- An acetal end cap is held to an aluminium slider by two M3 button-head screws. This part, one on each screw, keeps that joint tight over the years and keeps the cap in place sideways.
- Slider, of 6063-T6: round each M3 thread a seat, 4.3 mm across and 1.5 mm deep, its mouth countersunk to 4.9 mm.
- Cap: 3.0 mm thick under the screw's head, with a hole of 4.25 mm.
- Screw head: 5.7 mm across.
- Load: the screw's clamping force, and knocks and scraper drag on the cap at up to 1 m/s.
- 5 to 60 °C.
- 40,000 a year.

Acetal creeps under a screw head, and the screw then works loose. A steel sleeve gives the screw something solid to tighten against.

From the bottom of the seat to the cap's face under the screw's head is 1.5 + 3.0 = 4.5 mm. The sleeve is 4.4 mm long, so the head first squeezes the cap by 0.1 mm and then lands on steel. The cap is held without play.

The sleeve's ends are plain and only deburred, so it stands on the bottom of the seat with its whole ring, 4.2 mm over 3.2 mm, or 5.8 mm². A 0.2 mm chamfer would leave a ring of only 3.8 mm over 3.2 mm, or 3.3 mm². At 1 N m an M3 screw pulls about 1,670 N, and as the cap creeps nearly all of that comes onto the ring: some 500 MPa with the chamfer, where the slider's aluminium yields at about 200 MPa. The sleeve would then sink in and the screw go slack. The plain end doesn't stand a heavy hand either, as 1 N m still puts some 290 MPa on it, so the driver is set to 0.7 N m. That pulls about 1,170 N, or up to 200 MPa, and squeezing the cap takes roughly 600 to 1,000 N, so the head should still land on the sleeve. Friction can shift the pull by a quarter either way, though, to 880 N, which may not close the gap, or to 1,460 N, which is up to 250 MPa. So try the torque on a few sliders first and undo the screws again: each head must have marked its sleeve, and no sleeve may have sunk into its seat.

At 4.2 mm outside it fits both the cap's hole and the slider's seat, so it also acts as a dowel and takes sideways knocks off the screw's thread. The 3.2 mm bore clears the M3 screw and leaves a 0.5 mm wall.

It is parted off from drawn stainless tube, which leaves only the ends to machine. The seat's countersunk mouth leads it in, so it needs no chamfer for that.

The part in CadQuery (millimetres):

```python
"""Spacer."""

import cadquery as cq

CAP_T = 6
CAP_RECESS_DEPTH = 3
SPACER_D, SPACER_BORE = 4.2, 3.2
SPACER_SEAT_DEPTH = 1.5
SPACER_NIP = 0.1  # a screw squeezes the cap by this before it lands on its spacer
CAP_LAND = CAP_T - CAP_RECESS_DEPTH
SPACER_L = SPACER_SEAT_DEPTH + CAP_LAND - SPACER_NIP

spacer = (
    cq.Workplane("XY")
    .circle(SPACER_D / 2)
    .circle(SPACER_BORE / 2)
    .extrude(SPACER_L)  # plain ends, only deburred: the aluminium seat needs the whole ring
)

result = spacer
```
